The pelvis of a small walking robot is open at the top, and this lid closes it over the electronics. Datum: midway between the hips, x sideways, y to the rear.
- Seat: a rebate 3.2 mm deep, x ±89.5 mm, y −73.5 to 22.5 mm, a rounded oval widest at y = −26. The lid ends flush.
- M3 threads below at (±50, −65), (±83, −46) and (±22, 15).
- Two lifting-eye blocks rise through the seat from x = ±80 outward, 28 mm wide about y = −26. The lid takes no sling load and must come off while the robot hangs.
- It holds three sockets with M12, M20 and M12 threads, and an M12 push button that reaches 23 mm down. The largest nut is 27 mm over its corners.
- A circuit board fills x ±34, y −68 to −22, from 20 mm below the top, and needs air.
- Two hip servos stand at x ±38 to ±78, y −48 to 13, and reach up to 7 mm below the top.
- Dry lab; 5 a year.

The lid carries only plugs and a button, so a flat PETG print, 3.2 mm thick to fill the rebate, is enough. It is printed with the countersinks up and needs no support. I draw the outline in by 0.3 mm all round, and cut notches with the same play round the two eye blocks. The sling then never touches the lid, and it lifts straight off.

Six countersunk M3 holes keep the top flush. The sockets stand in a row at y = 4, behind the circuit board and between the servos, so their backs have free depth. At 30 mm pitch the nuts clear each other. The button reaches too deep to sit over the board or a servo, so it goes to (−63, −56), beside the board, 2 mm in front of the servo and away from the plugs. Over the board, seven slots of 36 × 3 mm let the warm air out.

CAD program (CadQuery, mm):

```python
"""Pelvis cover. x and y start midway between the hips; z = 0 is the lid's underside, 107.8 mm above that point."""

import math
import cadquery as cq

M3_CLEAR = 3.4
M3_SINK = 6.8
WALL = 3
PELVIS_W, PELVIS_FRONT, PELVIS_WIDEST, PELVIS_BACK, PELVIS_FULL = 226, -97, -26, 46, (3.5, 2.4)
COVER_T = 3.2
COVER_IN = 23.5
COVER_PLAY = 0.3
COVER_SCREWS = [(x * side, y) for x, y in ((50, -65), (83, -46), (22, 15)) for side in (-1, 1)]
EYE_X = 86
EYE_Y = PELVIS_WIDEST
EYE_BORE = 6
EYE_R = 8
EYE_IN = EYE_X - EYE_BORE / 2 - WALL
EYE_W = 2 * (EYE_R + WALL) + EYE_BORE
VENTS, VENT_PITCH, VENT_L, VENT_W, VENT_Y = 7, 8, 36, 3, -38
PANEL_Y, PANEL_PITCH = 4, 30  # the tether comes down to three sockets in the cover, where no fall strikes its plugs
STOP_D = 12
SUPPLY_D = 20
USB_D = 12
PANEL_PLAY = 0.5
START_X, START_Y = -63, -56  # the start button, its head on top of the cover and clear of the plugs
START_D = 12


def oval(z, x0, x1, y0, widest, y1, full, lean=0):
    """A closed outline at height z. full: 2 an ellipse, more is squarer, for front and back; lean shifts the front tip."""
    points = []
    for k in range(32):
        c, s = -math.sin(k * math.pi / 16), math.cos(k * math.pi / 16)
        n = full[s > 0]
        r = (abs(c) ** n + abs(s) ** n) ** (-1 / n)
        points.append(((x0 + x1 + (x1 - x0) * r * c) / 2 + lean * min(r * s, 0) ** 2, widest + r * s * (y1 - widest if s > 0 else widest - y0)))
    return cq.Workplane("XY", origin=(0, 0, z)).spline(points, periodic=True, parameters=list(range(33)), makeWire=True)


def pelvis_outline(z, drawn_in):
    return oval(z, drawn_in - PELVIS_W / 2, PELVIS_W / 2 - drawn_in, PELVIS_FRONT + drawn_in, PELVIS_WIDEST, PELVIS_BACK - drawn_in, PELVIS_FULL)


STOP_AT, SUPPLY_AT, USB_AT = [(x, PANEL_Y) for x in (-PANEL_PITCH, 0, PANEL_PITCH)]  # on the cover
START_AT = (START_X, START_Y)


def eye_bosses(height, play=0):
    """The lifting eyes' bosses, which run out into the pelvis' end walls."""
    return (
        cq.Workplane("XY")
        .pushPoints([(side * PELVIS_W / 2, EYE_Y) for side in (1, -1)])
        .rect(PELVIS_W - 2 * (EYE_IN - play), EYE_W + 2 * play)
        .extrude(height)
        .edges("|Z")
        .fillet(WALL + play)
    )


notches = eye_bosses(COVER_T, COVER_PLAY)
cover = (
    pelvis_outline(0, COVER_IN + COVER_PLAY)
    .extrude(COVER_T)
    .cut(notches)  # it takes none of the sling's load, and lifts off while the robot hangs
    .faces(">Z")
    .workplane(origin=(0, 0, COVER_T))
    .pushPoints(COVER_SCREWS)
    .cskHole(M3_CLEAR, M3_SINK, 90)
)
for spot, d in ((STOP_AT, STOP_D), (SUPPLY_AT, SUPPLY_D), (USB_AT, USB_D), (START_AT, START_D)):
    cover = cover.pushPoints([spot]).hole(d + PANEL_PLAY)

# vents over the boards
vents = (
    cq.Workplane("XY", origin=(0, VENT_Y, 0))
    .rarray(VENT_PITCH, 1, VENTS, 1)
    .slot2D(VENT_L, VENT_W, 90)
    .extrude(COVER_T)
)
cover = cover.cut(vents)

result = cover
```
